The beam of a gantry measuring machine needs a load-bearing core. Datum: mid-length, mid-width, height of the rails' seats.

- Two guide rails, 15 wide and 1,190 long, lie along it 80 mm either side of the middle, with M4 screws every 60 mm. Parallel within 0.01 mm.
- End plates close it, 1,199 mm apart.
- A scale mounts in front, 99.5 ahead: M4 at 590 and -514 along, 47 down; M3 at ±210 and ±466, 62 down.
- Covers take M4 at ±185 and ±555 along: in front 16 down, behind 52 down, and from below 77.5 ahead. The rear cover lies flat, 100 behind.
- Limit switches on top: M3 at ±571, 49 and 39 behind the middle.
- The carriage weighs 142 N, centred about 135 ahead. Its twist may shift the picture 0.003 mm on a table 158 below.
- Work 60 mm high passes underneath.
- 60 a year.

The load hangs far in front, so twist rules, and only a closed section resists it. A steel tube 200 x 80 x 8 has J = 4 x (192 x 72)² x 8 / 528 = 11.6 million mm⁴, about 11 million once the rail seats are cut. With the carriage at mid-span it turns 6.5 µrad. The table lies about 120 mm below the tube's axis, so the picture shifts 0.8 µm.

Steel also grows with warmth as the rails do, so they don't bend it. S235 tube is sold in this size, is sawn to length and welds well.

Welding pulls it out of true. So the seats are milled after welding, the beam is stress-relieved, and then both seats, their shoulders and the scale's face are ground in one holding. That gives the 0.01 mm.

Each seat lies 2 mm below the tube's top, which leaves a shoulder for the rail's inner side. 6 mm of wall remains under the rails, eight turns of M4. All holes are drilled in a jig after grinding.

The part in FreeCAD (millimetres):

```python
"""Beam core."""

import FreeCAD as App
import Part
from FreeCAD import Vector

SIDES = (-1, 1)
UP = Vector(0, 0, 1)
DOWN = Vector(0, 0, -1)
FORE = Vector(1, 0, 0)
AFT = Vector(-1, 0, 0)
SHEET = 1.5
GRIND = 0.25
X_TRAVEL = 1000
OVERRUN = 2
SPAN = 1238
BEAM_W, BEAM_Z, RAIL_SEAT = 208, (880, 960), 958
CORE_W = 200
CORE_WALL = 8
CORE_R = 12
END_STOCK = 20
CORE_X, END_T = (CORE_W - BEAM_W) / 2, END_STOCK - 2 * GRIND
CORE_L, CORE_FACE = SPAN - 2 * END_T, CORE_X + CORE_W / 2 - 2 * GRIND
GUARD_Z = (934, 984)
BEAM_FACE = BEAM_W / 2 + SHEET
X_GUIDE_W, X_GUIDE_HOLES, X_GUIDE_GAUGE = 15, 20, 160
X_GUIDE_BLOCK_L, X_GUIDE_BLOCK_W, X_GUIDE_SPACING = 61.4, 34, 100
RAIL_PITCH = 60
BLOCK_CAPS = 22
TRIP = OVERRUN / 2  # a switch trips between the end of travel and the buffer
SCALE_H = 42
SCALE_END = 20
X_SCALE_L = 1124
X_SCALE_Y = 38
X_SCALE_Z = 890
SCALE_SCREW_Y, SCALE_SCREW_Z = (210, 466), 896


def row(count, pitch):
    return [(k - (count - 1) / 2) * pitch for k in range(count)]


def size(span):
    return span[1] - span[0]


BEAM = Vector(CORE_X, 0, BEAM_Z[1])
X_SWITCH_X = CORE_X + (X_GUIDE_BLOCK_W - X_GUIDE_GAUGE) / 2 + 2
X_SWITCH_Y = row(2, X_TRAVEL + X_GUIDE_SPACING + X_GUIDE_BLOCK_L - BLOCK_CAPS + 2 * TRIP)
STRIP_SCREW_Y = row(4, 370)

# Diameter, the way the tapped face looks, and points on that face
GUARD_SCREWS = (4, FORE, [(CORE_FACE, y, GUARD_Z[0] + 8) for y in STRIP_SCREW_Y])
LOWER_STRIP_SCREWS = (4, DOWN, [(BEAM_FACE - 32, y, BEAM_Z[0]) for y in STRIP_SCREW_Y])
COVER_REAR_SCREWS = (4, AFT, [(-BEAM_W / 2, y, BEAM_Z[0] + 26) for y in STRIP_SCREW_Y])
X_RAIL_SCREWS = (4, UP, [(CORE_X + x, y, RAIL_SEAT) for x in row(2, X_GUIDE_GAUGE) for y in row(X_GUIDE_HOLES, RAIL_PITCH)])
X_SWITCH_SCREWS = (3, UP, [(X_SWITCH_X + x, y, BEAM_Z[1]) for y in X_SWITCH_Y for x in (12, 22)])
X_SCALE_SCREWS = (4, FORE, [(CORE_FACE, X_SCALE_Y + y, X_SCALE_Z + SCALE_H / 2) for y in row(2, X_SCALE_L - SCALE_END)])
X_SCALE_MID_SCREWS = (3, FORE, [(CORE_FACE, j * y, SCALE_SCREW_Z) for j in SIDES for y in SCALE_SCREW_Y])


def ends(span):
    """From and to; a plain number is a width about the middle."""
    return sorted(span) if isinstance(span, tuple) else (-span / 2, span / 2)


def block(x, y, z):
    spans = [ends(s) for s in (x, y, z)]
    return Part.makeBox(*(size(s) for s in spans), Vector(*(s[0] for s in spans)))


def oblong(x, y, z, r):
    """A block with its edges along y rounded."""
    bar = block(x, y, z)
    return bar.makeFillet(r, [e for e in bar.Edges if e.BoundBox.YLength > 1])


def holes(tapped):
    """Threaded holes through the tube's wall."""
    return [
        Part.makeCylinder(d / 2, CORE_WALL + 2, Vector(*p) - BEAM + way, way * -1)
        for d, way, points in tapped
        for p in points
    ]


RAIL_SHOULDER = (X_GUIDE_GAUGE - X_GUIDE_W) / 2


def make_beam_core():
    """A closed tube of the rails' own metal, with a ground seat and shoulder for each rail and a ground face for the scale.
    The origin lies at the tube's top, 2 above the rails' seats; x points ahead and y along the beam."""
    high = size(BEAM_Z)
    core = oblong(CORE_W, CORE_L, (-high, 0), CORE_R)
    core = core.cut(oblong(CORE_W - 2 * CORE_WALL, CORE_L, (CORE_WALL - high, -CORE_WALL), CORE_R - CORE_WALL))
    for i in SIDES:
        core = core.cut(block((i * RAIL_SHOULDER, i * CORE_W / 2), CORE_L, (RAIL_SEAT - BEAM_Z[1], 0)))
    core = core.cut(block((CORE_FACE - CORE_X, CORE_W / 2), CORE_L, (-high, 0)))
    core = core.cut(holes([X_RAIL_SCREWS, X_SWITCH_SCREWS, X_SCALE_SCREWS, X_SCALE_MID_SCREWS, GUARD_SCREWS, LOWER_STRIP_SCREWS, COVER_REAR_SCREWS]))
    return core.removeSplitter()


result = make_beam_core()
Part.show(result)
```
